- Closes the body of a small quadcopter from above and keeps its four folding arms on their posts. Millimetres from the craft's centre on the floor, nose toward -y.
- Lower half: ends at z 21.5. It offers six posts, at x ±42, y ±46.5 and at x ±15.5, y -51.5. Each has a socket 3.75 wide with its floor at z 17.4 (19.9 for the rear arms), and a hole for a 1.7 tapping screw from below.
- Arm bearings: their tops lie at z 21.4 in front and 23.9 behind. They must turn freely but not lift.
- Rear arms: their necks, 7.2 wide with tops at z 23.8, rise past the seam. They swing 133° about their posts, from 2° outward of straight ahead to 45° outward of straight astern. Their stops are in the lower half.
- Bezel: a separate piece 1.2 thick that makes the three faces of the nose, the middle one at y -66.8. The shell leaves it room and holds down its two tabs, at x ±10.9, y -66 to -63.7, with tops at z 22.5.
- Obstacle sensor: behind the bezel, from x -2.5 to 5.8, its top at z 24.3.
- Power switch: on the board below, its button at x 0, y -36, z 29.1, with 0.25 of travel. It is worked from outside by a finger.
- Blades sweep over the body from z 41 up.
- The electronics inside give off heat.
- Yearly need: 200,000.

Holding the arms down and closing the body can be one job. I mould the shell in ABS, 1.2 mm thick, with a 3.45 mm spigot into each post's socket; the screws from below bite into the spigots. Round each arm's spigot a ring ends 0.1 mm above the bearing, so the arm turns but can't lift.

The power key is part of the shell, which saves a piece and its fitting. A 0.6 mm slit frees a 7.6 mm disc on a neck 4 mm wide, thinned to 0.95 mm. A plunger under it stops 0.25 mm short of the switch, so the neck bends by 0.5 mm in all. That strains it by about 1.2 %, which ABS can repeat.

Six slots of 1.6 x 12 mm at the tail and four on the shoulders let warm air out. The crest reaches z 37.4, under the blades.

The part in CadQuery (millimetres):

```python
"""Top shell."""

import cadquery as cq
from math import atan2, copysign, cos, hypot, radians, sin, tan

WALL = 1.2
DRAFT = 1.0  # degrees, on bosses, ribs and bores
SHUT = 3.0  # degrees, where steel shuts on steel
CORNER_R, ROOT_R = WALL / 2, WALL / 3  # inside corners between walls, and at the roots of ribs and bosses
SEAM = 21.5
HULL = [(-70, 24.0, 29.0), (-60, 25.0, 31.3), (-49, 26.3, 33.6), (-36, 26.5, 35.7), (-27, 26.5, 36.6), (-16, 19.5, 37.2),
        (0, 19.2, 37.4), (14, 19.5, 37.2), (24, 21.8, 36.6), (36, 22.0, 35.2), (47, 21.3, 32.4), (58, 19.5, 28.0)]
SHOULDER = (6.0, 1.2, 5.2, 0.35)  # lean of the flank, crown, size and fullness of the corner
NOSE, NOSE_HALF, NOSE_SWEEP = -66.8, 13.0, 36.0
BROW, BROW_SLOPE, BROW_SWEEP = 24.0, 45.0, 14.0
BROW_LINE = [(12.5, -60.3), (21.5, -54.0)]
TAIL, TAIL_HALF, TAIL_SWEEP = 54.0, 15.5, 45.0
TAIL_VENTS, TAIL_VENT_PITCH, TAIL_VENT = 6, 3.0, (1.6, 37.0, 49.0)  # width, from y, to y
SIDE_VENTS, SIDE_VENT = (24.5, 30.0), (14.8, 19.4, 2.4)  # at y; from x, to x, width
KNOB, KNOB_D, KNOB_TOP = (15.5, 46.5), 6.6, 34.3
KEY_Y, KEY_D, KEY_NECK, KEY_ROOT, KEY_SLIT = -36.0, 7.6, 4.0, -28.5, 0.6
KEY_NECK_T, KEY_PLUNGER_Y, KEY_FLOAT = 0.95, -37.1, 0.25
GRILLE, GRILLE_PITCH, GRILLE_Y, ENGRAVED = 12, 1.9, (-56.8, -51.2), 0.2
NOSE_POST = (15.5, -51.5)
BEZEL_T, BEZEL_TAB = 1.2, (9.4, 12.4)
SENSOR_Z = 21.8
SENSOR_BODY = (-2.5, 4.45, 5.0, 2.8)
SENSOR_LEG = (5.6, 5.5)
REAR_RISE, STUB_TOP = 2.5, {-1: 23.8, 1: 29.0}
CORNERS = {"front left": (-1, -1, 0), "front right": (1, -1, 0), "rear left": (-1, 1, REAR_RISE), "rear right": (1, 1, REAR_RISE)}
STUB = [(17.0, 44.1), (39.3, 57.3, 1.6), (43.4, 56.3, 1.6), (47.8, 49.8, 1.6), (47.8, 43.0, 1.6), (17.0, 22.6)]
STUB_CHAMFER = 1.3
STUB_DRAFT = 2.2
HINGE = (42.0, 46.5)
FOLDED = 88.0
SWING = 133.0
POST_D = 5.7
SPIGOT_D = 3.45
POST_WEB = 16.4
NECK_HALF = 3.6
BOARD_T, KEY_SWITCH_H = 0.8, 4.3
FLIGHT_Z = 24.0


def slope(angle):
    return tan(radians(angle))


def polar(r, angle, at=(0, 0)):
    return at[0] + r * cos(radians(angle)), at[1] + r * sin(radians(angle))


def both_sides(half):
    """An outline from the corners of its +x half."""
    return [*half, *[(-c[0], *c[1:]) for c in reversed(half) if c[0]]]


def ring(corners, inset, z):
    """The outline through corners (x, y, radius if rounded), moved in by inset, at the height z."""
    spots = [cq.Vector(c[0], c[1], 0) for c in corners]
    turn = copysign(1, sum(a.cross(b).z for a, b in zip(spots, spots[1:] + spots[:1])))
    marks = []
    for corner, before, here, after in zip(corners, spots[-1:] + spots, spots, spots[1:] + spots[:1]):
        a, b = (here - before).normalized(), (after - here).normalized()
        half = atan2(a.cross(b).z, a.dot(b)) * turn / 2
        inward = cq.Vector(-a.y - b.y, a.x + b.x, 0).normalized() * turn
        points = [here + inward * (inset / cos(half))]
        if len(corner) > 2:
            r = max(corner[2] - inset, 0.3)
            run = r * tan(half)
            points = [points[0] - a * run, points[0] + inward * (r / cos(half) - r), points[0] + b * run]
        marks.append([cq.Vector(p.x, p.y, z) for p in points])
    edges = []
    for mark, following in zip(marks, marks[1:] + marks[:1]):
        if len(mark) == 3:
            edges.append(cq.Edge.makeThreePointArc(*mark))
        edges.append(cq.Edge.makeLine(mark[-1], following[0]))
    return cq.Wire.assembleEdges(edges)


def stepped(corners, *levels):
    """A solid through the outline at each level (inset, z)."""
    return cq.Workplane(obj=cq.Solid.makeLoft([ring(corners, *level) for level in levels], True))


def slab(x0, x1, y0, y1, z0, z1):
    return cq.Workplane("XY").box(x1 - x0, y1 - y0, z1 - z0, centered=False).translate((x0, y0, z0))


def peg(at, d, z0, z1, draft=DRAFT):
    """A boss or bore that is d across at z0 and narrows by its draft toward z1."""
    high = abs(z1 - z0)
    foot, way = cq.Vector(at[0], at[1], z0), cq.Vector(0, 0, copysign(1, z1 - z0))
    if draft:
        return cq.Workplane(obj=cq.Solid.makeCone(d / 2, d / 2 - high * slope(draft), high, foot, way))
    return cq.Workplane(obj=cq.Solid.makeCylinder(d / 2, high, foot, way))


def smooth(rows, x):
    """The row at x, on curves through the given rows that never overshoot them."""
    rates = [[(v - u) / (b[0] - a[0]) for u, v in zip(a, b)] for a, b in zip(rows, rows[1:])]
    rises = [rates[0], *([2 * p * q / (p + q) if p * q > 0 else 0 for p, q in zip(a, b)] for a, b in zip(rates, rates[1:])), rates[-1]]
    k = max([0] + [i for i, row in enumerate(rows[:-1]) if row[0] <= x])
    step = rows[k + 1][0] - rows[k][0]
    t = (x - rows[k][0]) / step
    return [(1 + 2 * t) * (1 - t) ** 2 * a + t * (1 - t) ** 2 * step * p + t * t * (3 - 2 * t) * b + t * t * (t - 1) * step * q
            for a, b, p, q in zip(rows[k], rows[k + 1], rises[k], rises[k + 1])]


def pilot(at, d, mouth, floor):
    """The cored hole for a tapping screw of diameter d; a deep one has draft."""
    deep = abs(floor - mouth) > 6
    return peg(at, round(0.8 * d, 1) + 0.05 * deep, mouth, floor, 0.7 * deep)


def pair(at):
    return [(-at[0], *at[1:]), at]


def hull_section(y, wall):
    """The outline across the hull above the seam; a room reaches 1 past the seam."""
    _, half, crest = smooth(HULL, y)
    lean, crown, corner, full = SHOULDER
    flare = (smooth(HULL, y + 1.5)[1] - smooth(HULL, y - 1.5)[1]) / 3
    half, high, corner = half - wall * hypot(1, flare), crest - SEAM - wall, corner - 0.6 * wall
    knee, past = half - slope(lean) * (high - crown), 1.0 if wall else 0.0
    rise, drop = 2 * crown / (corner + knee), min(corner, 0.7 * (high - crown))
    right = [(half + slope(lean) * past, -past), (knee + slope(lean) * drop, high - crown - drop), (knee, high - crown), (knee - corner, high - crown + rise * corner)]
    right[2] = tuple(full * tip + (1 - full) * (a + b) / 2 for a, tip, b in zip(*right[1:]))
    p = [cq.Vector(x, y, SEAM + z) for x, z in both_sides([*right, (0, high - crown + rise * knee)])]
    return cq.Wire.assembleEdges([
        cq.Edge.makeLine(p[0], p[1]),
        cq.Edge.makeBezier(p[1:4]),
        cq.Edge.makeBezier(p[3:6]),
        cq.Edge.makeBezier(p[5:8]),
        cq.Edge.makeLine(p[7], p[8]),
        cq.Edge.makeLine(p[8], p[0]),
    ])


def cut_back(solid, facets, wall):
    """What lies behind each facet (point, heading off -y, upward tilt) and its mirror image."""
    for (x, y, z), heading, tilt in facets:
        for sx in (-1, 1) if x else (1,):
            way = cq.Vector(sx * sin(radians(heading)) * cos(radians(tilt)), -cos(radians(heading)) * cos(radians(tilt)), sin(radians(tilt)))
            facet = cq.Plane(origin=cq.Vector(sx * x, y, z) - way * wall, normal=way)
            solid = solid.cut(cq.Workplane(facet).rect(400, 400).extrude(200), clean=False)
    return solid


def nose_facets():
    return [((0, NOSE, SEAM), 0, SHUT), ((NOSE_HALF, NOSE, SEAM), NOSE_SWEEP, SHUT)]


def behind_nose(wall):
    """All that lies further than wall behind the three faces of the nose."""
    return cut_back(slab(-32, 32, -75, -45, 1, 42), nose_facets(), wall)


def hull(wall=0.0):
    """The hull above the seam; with wall, the room inside it."""
    first, last, count = HULL[0][0], HULL[-1][0], 36
    loft = cq.Solid.makeLoft([hull_section(first + (last - first) * k / count, wall) for k in range(count + 1)])
    tail = [((0, TAIL, SEAM), 180, SHUT), ((TAIL_HALF, TAIL, SEAM), 180 - TAIL_SWEEP, SHUT)]
    brow = [((0, NOSE, BROW), 0, BROW_SLOPE), ((NOSE_HALF, NOSE, BROW), BROW_SWEEP, BROW_SLOPE)]
    return cut_back(cq.Workplane(obj=loft), nose_facets() + tail + brow, wall)


def hull_room():
    """The room in the shell, rounded where the tail meets its walls."""
    return hull(WALL).edges().filter(lambda e: e.Center().z > SEAM and e.Center().y > HINGE[1]).fillet(CORNER_R)


def hinge_at(corner):
    return corner[0] * HINGE[0], corner[1] * HINGE[1]


def stub_outline(corner):
    return [(corner[0] * x, corner[1] * y, *radius) for x, y, *radius in STUB]


def stub_lid(corner, wall=0.0):
    top, past = STUB_TOP[corner[1]], 1.0 if wall else 0.0
    knee = top - STUB_CHAMFER - 0.4 * wall
    lean = wall + (knee - SEAM) * slope(STUB_DRAFT)
    return stepped(stub_outline(corner), (wall - past * slope(STUB_DRAFT), SEAM - past), (lean, knee), (lean + STUB_CHAMFER - 0.6 * wall, top - wall))


def on_flank(edge):
    """Whether an edge is one where a stub meets the flank of the hull."""
    c = edge.Center()
    return 15 < abs(c.x) < 28 and (-51 < c.y < -24 or 24 < c.y < 46.8) and SEAM + 0.1 < c.z < STUB_TOP[1] + 0.1


def neck_way(corner, z0, z1):
    """The mouth of a stub, narrowing from z0 to z1. Its two sides stay clear of the arm's neck, whose stops are in the lower half."""
    side, sweep = NECK_HALF + 0.03, [polar(16, FOLDED - SWING * k / 4) for k in (1, 2, 3)]
    ends = [polar(side, a + 90 * way, polar(run, a)) for a, way, run in ((FOLDED, 1, 1), (FOLDED, 1, 14), (FOLDED - SWING, -1, 14), (FOLDED - SWING, -1, 1))]
    outline = [(corner[0] * (HINGE[0] + x), corner[1] * (HINGE[1] - y)) for x, y in [*ends[:2], *sweep, *ends[2:]]]
    return stepped(outline, (-0.1 - (z1 - z0) * slope(SHUT), z0), (-0.1, z1))


def crest_at(y):
    return smooth(HULL, y)[2]


def power_key_slit():
    """The slit that frees the round power key, and the pocket that thins its springy neck."""
    def leaf(grow, end):
        return peg((0, KEY_Y), KEY_D + 2 * grow, 30, 40, 0).union(slab(-KEY_NECK / 2 - grow, KEY_NECK / 2 + grow, KEY_Y, end, 30, 40))
    pocket = slab(-KEY_NECK, KEY_NECK, KEY_Y + KEY_D / 2 - 0.4, KEY_ROOT + 4, 30, 40).intersect(hull(KEY_NECK_T))
    return [leaf(KEY_SLIT, KEY_ROOT).cut(leaf(0, KEY_ROOT + 1)), pocket]


def engravings():
    """The line across the brow, the framed mock grille with its slanting ribs behind it, and the ring on the power key."""
    base = cq.Workplane("XY", origin=(0, 0, 27))
    line = base.polyline(both_sides([*BROW_LINE, *[(x - 0.2, y + 0.5) for x, y in reversed(BROW_LINE)]])).close().extrude(11)
    (front, back), half = GRILLE_Y, GRILLE_PITCH * GRILLE / 2 + 1
    grille = slab(-half, half, front, back, 27, 38)
    for x in (GRILLE_PITCH * (k - (GRILLE - 1) / 2) for k in range(GRILLE)):
        rib = [(x, front + 0.6), (x + 1, front + 0.6), (x, back - 0.6), (x - 1, back - 0.6)]
        grille = grille.cut(cq.Workplane("XY", origin=(0, 0, 27)).polyline(rib).close().extrude(11))
    ring_on_key = cq.Workplane("XY", origin=(0, KEY_Y, 27)).circle(KEY_D / 2 - 1.3).circle(KEY_D / 2 - 1.8).extrude(11)
    return ring_on_key.union(grille).union(line).cut(hull(ENGRAVED))


def bezel_seat():
    """What the top shell gives up to the bezel."""
    return slab(-28, 28, -74, -50, 15, 40).cut(behind_nose(BEZEL_T + 0.1))


def knob_pockets():
    return [peg(at, KNOB_D - 2 * WALL, 27, KNOB_TOP - WALL - 0.4).edges(">Z").fillet(CORNER_R) for at in pair(KNOB)]


shell = hull()
for corner in CORNERS.values():
    shell = shell.union(stub_lid(corner))
shell = shell.edges().filter(on_flank).fillet(CORNER_R)

knob = (
    cq.Workplane("XZ")
    .polyline([(0, 26), (KNOB_D / 2 + 0.2, 26), (KNOB_D / 2, KNOB_TOP - 1.1), (KNOB_D / 2 - 1.1, KNOB_TOP), (1.1, KNOB_TOP), (0, KNOB_TOP - 0.4)])
    .close()
    .revolve(360, (0, 0, 0), (0, 1, 0))
)
for x, y in pair(KNOB):
    shell = shell.union(knob.translate((x, y, 0)))

for room in [hull_room(), *knob_pockets()]:
    shell = shell.cut(room)
for corner in CORNERS.values():
    shell = shell.cut(stub_lid(corner, WALL))
for corner in CORNERS.values():
    if corner[2]:
        shell = shell.cut(neck_way(corner, SEAM - 1, SEAM + corner[2]))
shell = shell.cut(bezel_seat())
shell = shell.cut(slab(SENSOR_BODY[0] - 0.3, SENSOR_LEG[0] + 0.6, NOSE, NOSE + 3, SEAM, SENSOR_Z + SENSOR_BODY[2] / 2 + 0.1))  # room for the sensor
shell = shell.cut(engravings())

# vents at the tail and on the shoulders
tail_vents = (
    cq.Workplane("XY", origin=(0, (TAIL_VENT[1] + TAIL_VENT[2]) / 2, 28))
    .rarray(TAIL_VENT_PITCH, 1, TAIL_VENTS, 1)
    .rect(TAIL_VENT[0], TAIL_VENT[2] - TAIL_VENT[1])
    .extrude(12)
    .edges("|Z")
    .fillet(0.4)
)
side_vents = (
    cq.Workplane("XY", origin=(0, 0, 28))
    .pushPoints([at for y in SIDE_VENTS for at in pair(((SIDE_VENT[0] + SIDE_VENT[1]) / 2, y))])
    .rect(SIDE_VENT[1] - SIDE_VENT[0], SIDE_VENT[2])
    .extrude(12)
    .edges("|Z")
    .fillet(0.5)
)
shell = shell.cut(tail_vents).cut(side_vents)

for gap in power_key_slit():
    shell = shell.cut(gap)
shell = shell.union(peg((0, KEY_PLUNGER_Y), 1.6, crest_at(KEY_Y) - 0.8, FLIGHT_Z + BOARD_T + KEY_SWITCH_H + KEY_FLOAT))  # the key's plunger

# spigots into the posts of the lower shell, rings over the knuckles, and ribs on the bezel's tabs
for corner in CORNERS.values():
    at, rise, roof = hinge_at(corner), corner[2], STUB_TOP[corner[1]] - WALL
    spigot = peg(at, SPIGOT_D, POST_WEB + 1 + rise, roof + 0.5, -0.7)
    collar = peg(at, POST_D + 2.5, SEAM + rise, roof + 0.5, -DRAFT).cut(peg(at, POST_D + 0.5, SEAM + rise, roof + 0.5, DRAFT))
    # the full circles at the roof, centred on the hinge
    roots = cq.selectors.BoxSelector((at[0] - 0.1, at[1] - 0.1, roof - 0.1), (at[0] + 0.1, at[1] + 0.1, roof + 0.1))
    shell = shell.union(spigot).union(collar).edges(roots).fillet(ROOT_R)
    shell = shell.cut(pilot(at, 1.7, POST_WEB + 1 + rise, roof))
for at in pair(NOSE_POST):
    shell = shell.union(peg(at, SPIGOT_D, POST_WEB + 1, crest_at(at[1]) - 1.5, -0.7))
    shell = shell.cut(pilot(at, 1.7, POST_WEB + 1, 25.5))
for x, _ in pair((sum(BEZEL_TAB) / 2, 0)):
    rib = (
        cq.Workplane("YZ", origin=(x - 0.5, 0, 0))
        .polyline([(NOSE + 1.7, SEAM + 1.1), (NOSE + 3.2, SEAM + 1.1), (NOSE + 3.3, BROW + 2.5), (NOSE + 1.7, BROW + 0.9)])
        .close()
        .extrude(1)
    )
    shell = shell.union(rib)

result = shell
```
